All electrical units of a control cabinet are to be mounted and wired on the bench, then put in as one. This part carries them; 400 a year.

- It enters through a side window of 372 x 276. The cabinet is 214 wide inside.
- It stands on the floor. M4 screws come from below at 77 and 347 behind the cabinet's upper front, 30 either side of its middle. The lower front stands 8 further forward.
- Inverter 85 x 142, 113 deep: M4 at 74 x 130.
- Three motor drivers 34 x 118, 76 deep: M4, 108 apart.
- Contactor 45 x 74, 80 deep: M4 at 35 x 64.
- Power supply 215 x 115, 30 deep: M4 threads in its back at 150 x 50; screws may enter 4 at most.
- Circuit board 90 x 64: holes at 80 x 54.
- Earth bar 86 long: M4, 76 apart. It must make metal contact.
- The units weigh about 3.5 kg.

An upright web with a foot is enough, so this is one laser-cut sheet with a single bend. Galvanised steel stays bare, which gives the earth bar its contact and still resists rust.

The web is 324 long and 263 high, to pass the window. It stands 45 off the cabinet's middle. The deep units get the wide side, where even the inverter leaves about 40 mm for wires. The flat power supply goes on the back.

Clinch nuts in 5.4 mm holes hold the units, so nobody needs a spanner behind the web. They stand out at the back, and every one lies outside the supply's outline. The board sits on pressed-in standoffs.

The sheet is 3 mm thick. An M4 x 6 screw then enters the supply by 3 mm, under the limit of 4; through 2 mm it would use all of it. The foot reaches 45 past the middle and takes four floor screws.

CAD program (FreeCAD, mm):

```python
"""Chassis, in the cabinet's frame: x runs back from its upper front, y to the left from its middle, z up from its underside.

The floor is 2 thick, so the foot stands on z = 2.
"""

import math
import FreeCAD as App
import Part
from FreeCAD import Vector

DOWN = Vector(0, 0, -1)
RIGHT = Vector(0, -1, 0)
BOTH = (-1, 1)
CLEARANCE = {3: 3.4, 4: 4.5, 5: 5.5, 6: 6.6, 8: 9}


def plain(points, out, d, depth):
    return [Part.makeCylinder(d / 2, depth, Vector(*p), -out) for p in points]


def clear(points, out, m, depth):
    return plain(points, out, CLEARANCE[m], depth)


def row(count, pitch):
    return [(k - (count - 1) / 2) * pitch for k in range(count)]


CAB_T = 2
CLINCH_SHANK = 5.4
CHASSIS_X, CHASSIS_L, CHASSIS_H, CHASSIS_T, CHASSIS_Y, CHASSIS_TOE = 212, 324, 265, 3, 45, -45
CHASSIS_FEET = [(CHASSIS_X + x, y) for x in row(2, 270) for y in row(2, 60)]
CHASSIS_FOOT_HOLES = plain([(x, y, CAB_T) for x, y in CHASSIS_FEET], DOWN, CLINCH_SHANK, CHASSIS_T)
INVERTER_SPOT = (115, 188)
INVERTER_HOLES = [(a * 37, b * 65) for a in BOTH for b in BOTH]
DRIVER_SPOTS = [(x, 202) for x in (230, 280, 330)]
DRIVER_HOLES = [(0, s * 54) for s in BOTH]
CONTACTOR_SPOT = (115, 55)
CONTACTOR_HOLES = [(s * 17.5, s * 32) for s in BOTH]
SUPPLY_SPOT = (265, 86)
SUPPLY_HOLES = [(a * 75, b * 25) for a in BOTH for b in BOTH]
BOARD_SPOT = (280, 70)
BOARD_W = 90
BOARD_H = 64
BOARD_HOLES = [(a * (BOARD_W / 2 - 5), b * (BOARD_H / 2 - 5)) for a in BOTH for b in BOTH]
STANDOFF_D = 4.2
BAR_SPOT = (190, 20)
BAR_HOLES = [(s * 38, 0) for s in BOTH]


def on_web(spots, holes):
    return [(x + a, CHASSIS_Y, z + b) for x, z in spots for a, b in holes]


CHASSIS_UNIT_HOLES = plain(on_web([INVERTER_SPOT], INVERTER_HOLES) + on_web(DRIVER_SPOTS, DRIVER_HOLES) + on_web([CONTACTOR_SPOT], CONTACTOR_HOLES), RIGHT, CLINCH_SHANK, CHASSIS_T)
CHASSIS_BAR_HOLES = plain(on_web([BAR_SPOT], BAR_HOLES), RIGHT, CLINCH_SHANK, CHASSIS_T)
CHASSIS_SUPPLY_HOLES = clear(on_web([SUPPLY_SPOT], SUPPLY_HOLES), RIGHT, 4, CHASSIS_T)
CHASSIS_STANDOFF_HOLES = plain(on_web([BOARD_SPOT], BOARD_HOLES), RIGHT, STANDOFF_D, CHASSIS_T)


def fold():
    """The bent sheet, with an inner bend radius of its own thickness."""
    x = CHASSIS_X - CHASSIS_L / 2
    inner, outer = CHASSIS_T, 2 * CHASSIS_T
    bend_y, bend_z = CHASSIS_Y - inner, CAB_T + outer

    def on_bend(r, angle):
        a = math.radians(angle)
        return Vector(x, bend_y + r * math.cos(a), bend_z + r * math.sin(a))

    web_in = Vector(x, CHASSIS_Y, CHASSIS_H)
    web_out = Vector(x, CHASSIS_Y + CHASSIS_T, CHASSIS_H)
    toe_low = Vector(x, CHASSIS_TOE, CAB_T)
    toe_top = Vector(x, CHASSIS_TOE, CAB_T + CHASSIS_T)
    section = Part.Wire([
        Part.LineSegment(web_in, web_out).toShape(),
        Part.LineSegment(web_out, on_bend(outer, 0)).toShape(),
        Part.Arc(on_bend(outer, 0), on_bend(outer, -45), on_bend(outer, -90)).toShape(),
        Part.LineSegment(on_bend(outer, -90), toe_low).toShape(),
        Part.LineSegment(toe_low, toe_top).toShape(),
        Part.LineSegment(toe_top, on_bend(inner, -90)).toShape(),
        Part.Arc(on_bend(inner, -90), on_bend(inner, -45), on_bend(inner, 0)).toShape(),
        Part.LineSegment(on_bend(inner, 0), web_in).toShape(),
    ])
    return Part.Face(section).extrude(Vector(CHASSIS_L, 0, 0))


result = fold().cut(CHASSIS_FOOT_HOLES + CHASSIS_UNIT_HOLES + CHASSIS_BAR_HOLES + CHASSIS_SUPPLY_HOLES + CHASSIS_STANDOFF_HOLES)
Part.show(result)
```
